- Holds the relay lenses of a microscope camera adapter in line; 400 a year.
- Datum: the top face of the surrounding sleeve, whose bore is 34 mm with a 0.5 mm chamfer. The cell hangs from this face.
- Lenses: 30 mm diameter, 28 mm clear, loaded from below. The stack is 24.9 mm long and its top edge sits 3.5 mm above the datum. The light leaving it needs a 26 mm opening.
- A retaining ring, M31 × 0.5 and 3 mm high, presses the stack from below.
- A spigot with the same thread enters 5 mm from below; its collar meets the cell 30 mm under the datum.
- A rubber cup snaps on top: groove 41.8 mm across and 2.2 mm high, over a bead of 41 mm bore and 2.2 mm height.
- The adapter must stand on a foot of 14.5 mm radius. Its other parts weigh 370 g and pull up to 5,400 g mm to one side.

Balance picks the material. In brass the cell weighs about 68 g and the adapter's centre lies 5,400/438 = 12.3 mm out. In aluminium it would lie at 13.8 mm, almost at the foot's edge. I turn the cell from C360 and blacken it.

Seat, 30.1 mm bore and thread are all cut from the lower end, so they share one axis. The thread is 8.5 mm long and takes both ring and spigot. A relief follows, then a short cone that leads each lens into the bore with 0.1 mm of play. The top lens stops against a 1 mm lip round the 26 mm window.

Outside, 33.94 mm slides into the sleeve and a 38.5 mm neck lands on it. The neck is 2.5 mm high, which leaves room for the cup's bead under the 42 mm flange. The flange is 2 mm thick, and its upper half tapers to 40.6 mm to centre the cup.

The model, in CadQuery:

```python
"""Lens cell, upright; height 0 is its lower end, 30 mm under the sleeve's top face."""

import cadquery as cq

EDGE = 0.3  # broken edges
FINE, FINE_PITCH = 31, 0.5  # M31 x 0.5 in the lens cell
SLEEVE_Z = 13
SLEEVE_H = 46.5
SPIGOT_FIT = 24.5
COLLAR_H = 5
RELIEF_W = 1.5
CELL_Z = SPIGOT_FIT + COLLAR_H
CELL_D, CELL_BORE = 33.94, 30.1
CELL_FIT = SLEEVE_Z + SLEEVE_H - CELL_Z
NECK_D, NECK_H = 38.5, 2.5
FLANGE_D, FLANGE_H, FLANGE_TOP_D, FLANGE_LEAD = 42, 2, 40.6, 1
CELL_H = CELL_FIT + NECK_H + FLANGE_H
WINDOW_D, SEAT_T = 26, 1
CELL_THREAD, CELL_RELIEF_D, CELL_LEAD = 8.5, 31.2, 0.8
BEVEL = 0.2

# half section as (radius, height)
outside = [
    (CELL_D / 2 - EDGE, 0),
    (CELL_D / 2, EDGE),
    (CELL_D / 2, CELL_FIT),
    (NECK_D / 2, CELL_FIT),
    (NECK_D / 2, CELL_H - FLANGE_H),
    (FLANGE_D / 2 - EDGE, CELL_H - FLANGE_H),
    (FLANGE_D / 2, CELL_H - FLANGE_H + EDGE),
    (FLANGE_D / 2, CELL_H - FLANGE_LEAD),
    (FLANGE_TOP_D / 2, CELL_H),
]
inside = [
    (WINDOW_D / 2 + EDGE, CELL_H),
    (WINDOW_D / 2, CELL_H - EDGE),
    (WINDOW_D / 2, CELL_H - SEAT_T + BEVEL),
    (WINDOW_D / 2 + BEVEL, CELL_H - SEAT_T),
    (CELL_BORE / 2, CELL_H - SEAT_T),
    (CELL_BORE / 2, CELL_THREAD + RELIEF_W + CELL_LEAD),
    ((FINE - FINE_PITCH) / 2, CELL_THREAD + RELIEF_W),
    (CELL_RELIEF_D / 2, CELL_THREAD + RELIEF_W),
    (CELL_RELIEF_D / 2, CELL_THREAD),
    (FINE / 2, CELL_THREAD),
    (FINE / 2, 0),
]

result = (
    cq.Workplane("XZ")
    .polyline(outside + inside)
    .close()
    .revolve(360, (0, 0), (0, 1))
)
```
